It carries a wind turbine at one end and a generator's rotor between two bearings. Distances count back from the shoulder on which the turbine's hub stops.
- Turbine hub: 30 mm bore, takes 41 mm of shaft in front of the shoulder; 8 × 7 mm key, 16 or 32 mm long; M10 screw in the shaft's end. It weighs 25 kg and pushes back with 900 N.
- Lip seal for 35 mm: 2.5 to 9.5 mm.
- Front bearing 6207, which takes the thrust: 13 to 30 mm.
- Four rotor hubs, 40 H7 bore, pushed on by hand from the rear: 39 to 163 mm; 12 × 8 × 110 mm key in their middle.
- Rear bearing 6206: 177 to 193 mm.
- Torque 75 N m, peaks of 143; up to 1,000 rpm.
- 1,500 a year.

The neighbours fix most diameters, so the work lies in their order and their stops. I turn the shaft from C45 bar, 235 mm long, and grind all seats between centres so that they run true to each other.

A 46 mm collar stops the rotor hubs in front, and a circlip groove holds them behind. Their seat is g6, so they slide on by hand over the smaller rear bearing seat. The front bearing sits between a 42 mm shoulder and a circlip. That circlip takes the 900 N; its groove is 1 mm deep and bears about 9 MPa. The seal runs on a ground track.

The end keyway is 34 mm long and 4 mm deep, and so takes either key. Torsion is worst there: counted as a plain 26 mm round, the shaft sees just over 40 MPa at 143 N m. The key's flanks are the weaker spot: they then carry 9.5 kN. The 16 mm key has only 8 mm of straight flank, which bears about 300 MPa in the shaft, where normalised C45 begins to yield, and 400 in the turbine's hub. The 32 mm key has 24 mm and bears a third of that, so the turbine needs the long one. Grinding reliefs with 0.6 mm radii end the seats at their shoulders.

The model, in build123d:

```python
"""Shaft, along z, with the turbine's end up. The shoulder from which the brief counts lies at z = 103.

Names that end in _X are places along z. Both keyways open toward +x.
"""

from math import radians, tan
from build123d import *

LEAD_IN, LEAD_IN_L = 0.5, 1.5  # at every seat
FRONT_BEARING = (35, 72, 17, 46.8)  # 6207-2Z C3: bore, outside, width, inner ring
REAR_BEARING = (30, 62, 16, 40.2)  # 6206-2Z C3
FRONT_BEARING_X, REAR_BEARING_X = 73, -74  # their inner faces
SEAL_D = 35
BEARING_CLIP = dict(groove=33, slot=1.6, t=1.5, lug=5.6, back=3.9, hole=2.5, gap=5)  # DIN 471 35
HUB_CLIP = dict(groove=37.5, slot=1.85, t=1.75, lug=6, back=4.4, hole=2.5, gap=5.6)  # DIN 471 40
STACK_L, STACK_X = 124, 2
STACK_FRONT_X, STACK_REAR_X = STACK_X + STACK_L / 2, STACK_X - STACK_L / 2
HUB_BORE_D = 40
SHAFT_D, SHAFT_END_X, SHAFT_CHAMFER = 30, 144, 1  # 30 k6, drawn at its nominal size
SHOULDER_X = 103
SEAL_TRACK_D = SEAL_D - 0.05
BEARING_FIT, HUB_FIT = 0.01, -0.025  # k5 and g6: a hub slides on by hand and is turned until it finds the key
COLLAR_D, COLLAR_L = 46, 5
FRONT_ABUTMENT_D, REAR_ABUTMENT_D = 42, 37
HUB_SEAT_X, SHAFT_TAIL_X = -67, -91
SHAFT_ROOT_R, SHAFT_EDGE = 0.6, 0.3
RELIEF_W, RELIEF_DEPTH = 2.5, 0.3  # DIN 509 E 0.6 x 0.3
END_TAP_D = 10
END_TAP_L = 22
END_DRILL_D, END_DRILL_L, END_CENTRE_D = 8.5, 28, 14.9
TAIL_DRILL_D, TAIL_DRILL_L, TAIL_CENTRE_D = 4, 8, 8.5  # DIN 332 A 4
KEY_W = 8
KEYWAY_DEPTH, KEYWAY_L, KEYWAY_END_X = 4, 34, 139.5
HUB_KEY_W = 12
HUB_KEY_L = 110
HUB_KEY_IN_SHAFT = 5
KEYWAY_ROOT_R = 0.2
KEY_FIT, KEY_PLAY = 0.04, 0.15  # a key is tight in the shaft (P9), and slides in the sintered hubs
HUB_CLIP_X = STACK_REAR_X - 0.2  # room for the scatter of four hubs' lengths
COLLAR_END_X, BEARING_CLIP_X = STACK_FRONT_X + COLLAR_L, FRONT_BEARING_X + FRONT_BEARING[2]
SHAFT_KEYWAYS = (  # seat, depth, middle, length, width
    (SHAFT_D, KEYWAY_DEPTH, KEYWAY_END_X - KEYWAY_L / 2, KEYWAY_L, KEY_W - KEY_FIT),
    (HUB_BORE_D, HUB_KEY_IN_SHAFT, STACK_X, HUB_KEY_L + 2 * KEY_PLAY, HUB_KEY_W - KEY_FIT),
)
OVER = Rot(180, 0, 0)  # its z points to the rear


def profile(*corners, plane=Plane.XZ):
    """A closed outline through (u, v) or (u, v, corner radius)."""
    with BuildSketch(plane) as outline:
        Polygon(*[corner[:2] for corner in corners], align=None)
        for u, v, *radius in corners:
            if radius:
                fillet(outline.vertices().sort_by_distance((u, v, 0))[0], radius[0])
    return outline.sketch


def blind_hole(drill_d, drill_l, mouth_d, mouth_angle):
    """From z = 0 downward: countersunk, with its 118 degree drill point."""
    r, cone = drill_d / 2, (mouth_d - drill_d) / 2 / tan(radians(mouth_angle / 2))
    with BuildPart() as hole:
        revolve(profile((0, 0), (mouth_d / 2, 0), (r, -cone), (r, -drill_l), (0, -drill_l - r / tan(radians(59)))), Axis.Z)
    return hole.part


def ring(inside, outside, length):
    with BuildPart() as part:
        with BuildSketch():
            Circle(outside / 2)
            Circle(inside / 2, mode=Mode.SUBTRACT)
        extrude(amount=length)
    return part.part


def ring_groove(inside, outside, start, width):
    with BuildPart() as room:
        with Locations((0, 0, start)):
            add(ring(inside, outside, width))
    return room.part


def relief(radius, shoulder, side, stock):
    """The grinding relief where a seat, which lies on that side, meets its shoulder."""
    floor = radius - RELIEF_DEPTH
    run_out = RELIEF_W * (1 + stock / RELIEF_DEPTH / 2)
    return [(floor, shoulder, SHAFT_ROOT_R), (floor, shoulder + side * RELIEF_W / 2), (radius + stock, shoulder + side * run_out)][::side]


def broken_edge(d, shoulder, side):
    """The outer edge of a shoulder whose metal lies on that side."""
    return [(d / 2 - SHAFT_EDGE, shoulder), (d / 2, shoulder + side * SHAFT_EDGE)][::side]


def lead_in(radius, start, side, stock):
    """Where a ring starts onto a seat that lies on that side."""
    return [(radius - LEAD_IN, start), (radius + stock, start + side * LEAD_IN_L * (1 + stock / LEAD_IN))][::side]


def shaft_rear(stock=0):
    """From the tail to the collar: rear bearing seat, its abutment, the hubs' seat. The stock is for grinding."""
    bearing, hub = (REAR_BEARING[0] + BEARING_FIT) / 2, (HUB_BORE_D + HUB_FIT) / 2
    return [
        *lead_in(bearing, SHAFT_TAIL_X, 1, stock), *relief(bearing, REAR_BEARING_X, -1, stock),
        *broken_edge(REAR_ABUTMENT_D, REAR_BEARING_X, 1), (REAR_ABUTMENT_D / 2, HUB_SEAT_X, SHAFT_ROOT_R),
        *lead_in(hub, HUB_SEAT_X, 1, stock), *relief(hub, STACK_FRONT_X, -1, stock), *broken_edge(COLLAR_D, STACK_FRONT_X, 1),
    ]


def shaft_front(stock=0):
    """From the collar to the end: abutment, front bearing seat, seal track, the turbine's seat."""
    bearing, track, end = (FRONT_BEARING[0] + BEARING_FIT) / 2, SEAL_TRACK_D / 2, SHAFT_D / 2
    return [
        *broken_edge(COLLAR_D, COLLAR_END_X, -1), (FRONT_ABUTMENT_D / 2, COLLAR_END_X, SHAFT_ROOT_R),
        *broken_edge(FRONT_ABUTMENT_D, FRONT_BEARING_X, -1), *relief(bearing, FRONT_BEARING_X, 1, stock),
        (bearing + stock, BEARING_CLIP_X), (track + stock, BEARING_CLIP_X + BEARING_CLIP["slot"]),
        *lead_in(track, SHOULDER_X, -1, stock), *relief(end, SHOULDER_X, 1, stock),
        (end + stock, SHAFT_END_X - SHAFT_CHAMFER - stock), (end - SHAFT_CHAMFER, SHAFT_END_X),
    ]


with BuildPart() as shaft:
    revolve(profile((0, SHAFT_TAIL_X), *shaft_rear(), *shaft_front(), (0, SHAFT_END_X)), Axis.Z)
    for clip, start in ((HUB_CLIP, HUB_CLIP_X - HUB_CLIP["slot"]), (BEARING_CLIP, BEARING_CLIP_X)):
        add(ring_groove(clip["groove"], COLLAR_D, start, clip["slot"]), mode=Mode.SUBTRACT)  # DIN 471
    for d, depth, middle, length, width in SHAFT_KEYWAYS:
        with BuildSketch(Plane.YZ.offset(d / 2 - depth)):
            with Locations((0, middle)):
                SlotOverall(length, width, rotation=90)
        extrude(amount=2 * depth, mode=Mode.SUBTRACT)
        fillet(shaft.faces(Select.LAST).filter_by(Axis.X).edges(), KEYWAY_ROOT_R)
    with Locations((0, 0, SHAFT_END_X)):
        add(blind_hole(END_DRILL_D, END_DRILL_L, END_CENTRE_D, 60), mode=Mode.SUBTRACT)
        Hole(END_TAP_D / 2, END_TAP_L)
    with Locations(Pos(0, 0, SHAFT_TAIL_X) * OVER):
        add(blind_hole(TAIL_DRILL_D, TAIL_DRILL_L, TAIL_CENTRE_D, 60), mode=Mode.SUBTRACT)

result = shaft.part
```
